In a robot's wrist, a bevel wheel drives a reducer's input gear through this short shaft. All positions are along its axis from the wrist's centre. The bevel wheel's Ø14 mm bore spans 24 to 47, and a 1 mm shim separates it from a 15 × 32 × 9 bearing at 48 to 57. The input gear, also of Ø14 bore, sits at 86 to 104, and a 10 × 26 × 8 bearing at 113 to 121. Between 57 and 84 the reducer leaves a Ø27 passage. The shaft enters from the input gear's side, with that gear already on. Both gears use 4 × 4 × 14 keys. Torque is 13 N·m rated and 38 at peak, reversing, at some 2,000 rpm in grease. 300 shafts are made each year.

The shaft has to grow toward its middle, so that everything slides on from the ends: 10 mm at the tail bearing, 14 at the gears, 15 at the main bearing and 19 between. The 19 mm part fills 57 to 86 and gives both the main bearing and the input gear a shoulder. A circlip groove at 104 keeps the gear against its own. The 15 mm seat's edge at 48 goes into the main bearing first. If it were sharp, the hardened ring could catch it and shave the seat, so it has a 0.3 mm chamfer. The 0.5 mm of the other edges would take up the whole step there.

I take 42CrMo4, turned, with the seats ground. Counting only the round core left beside a keyseat, 11.5 mm, the 38 N·m peak gives about 128 MPa of shear, which is comfortable.

The keys are the tight spot. Alone, each would see about 120 MPa at rated torque but 360 at peak. The gear seats are therefore ground 0.015 mm over size and the gears go on warm, so that friction shares the load. An endurance run at peak torque should prove it.

The part in FreeCAD (millimetres):

```python
"""J5 input shaft."""

import FreeCAD as App
import Part
from FreeCAD import Vector

EDGE = 0.5  # chamfers of turned edges
SEAT_EDGE = 0.3  # leads the main bearing's seat into its ring; the step there is too low for EDGE
SEAT_FIT = 0.01
LIGHT_FIT = 0.015  # small keyed gears; all wrist gears go on at 140 C, under their tempering heat
GROOVE_PLAY = 0.1

SMALL_KEY, KEY_LENGTH = (4, 4, 2.5, 1.8), 14
SUN_CLIP = (13.4, 1)  # groove diameter and width, DIN 471; keeps the input gear against its shoulder
J5_SUN_END = 104
START = 26
OUTSIDE = ((14 + LIGHT_FIT, 48), (15 + SEAT_FIT, 57), (19, 86), (14 + LIGHT_FIT, 113), (10 + SEAT_FIT, 121))  # diameter, end
KEYS = (37, 95)
KEYED_D = 14


def keyseat(z):
    """The cutter of the keyseat at z, from its floor outward."""
    x = KEYED_D / 2 - SMALL_KEY[2]
    r = SMALL_KEY[0] / 2
    h = KEY_LENGTH / 2 - r
    a, b = Vector(x, r, z - h), Vector(x, r, z + h)
    c, d = Vector(x, -r, z + h), Vector(x, -r, z - h)
    slot = Part.Wire([
        Part.LineSegment(a, b).toShape(),
        Part.Arc(b, Vector(x, 0, z + h + r), c).toShape(),
        Part.LineSegment(c, d).toShape(),
        Part.Arc(d, Vector(x, 0, z - h - r), a).toShape(),
    ])
    return Part.Face(slot).extrude(Vector(SMALL_KEY[1], 0, 0))


(r1, z1), (r2, z2), (r3, z3), (r4, z4), (r5, z5) = [(d / 2, to) for d, to in OUTSIDE]
groove_r = SUN_CLIP[0] / 2
groove_end = J5_SUN_END + SUN_CLIP[1] + GROOVE_PLAY

# (radius, z) along the turned outside
profile = [
    (0, START),
    (r1 - EDGE, START), (r1, START + EDGE), (r1, z1),
    (r2 - SEAT_EDGE, z1), (r2, z1 + SEAT_EDGE), (r2, z2),  # the edge that enters the main bearing
    (r3 - EDGE, z2), (r3, z2 + EDGE), (r3, z3 - EDGE), (r3 - EDGE, z3),
    (r4, z3),
    (r4, J5_SUN_END), (groove_r, J5_SUN_END), (groove_r, groove_end), (r4, groove_end),
    (r4, z4 - EDGE), (r4 - EDGE, z4),
    (r5, z4), (r5, z5 - EDGE), (r5 - EDGE, z5),
    (0, z5),
]
points = [Vector(r, 0, z) for r, z in profile]
section = Part.Face(Part.makePolygon(points + points[:1]))
shaft = section.revolve(Vector(0, 0, 0), Vector(0, 0, 1), 360)

result = shaft.cut([keyseat(z) for z in KEYS])
Part.show(result)
```
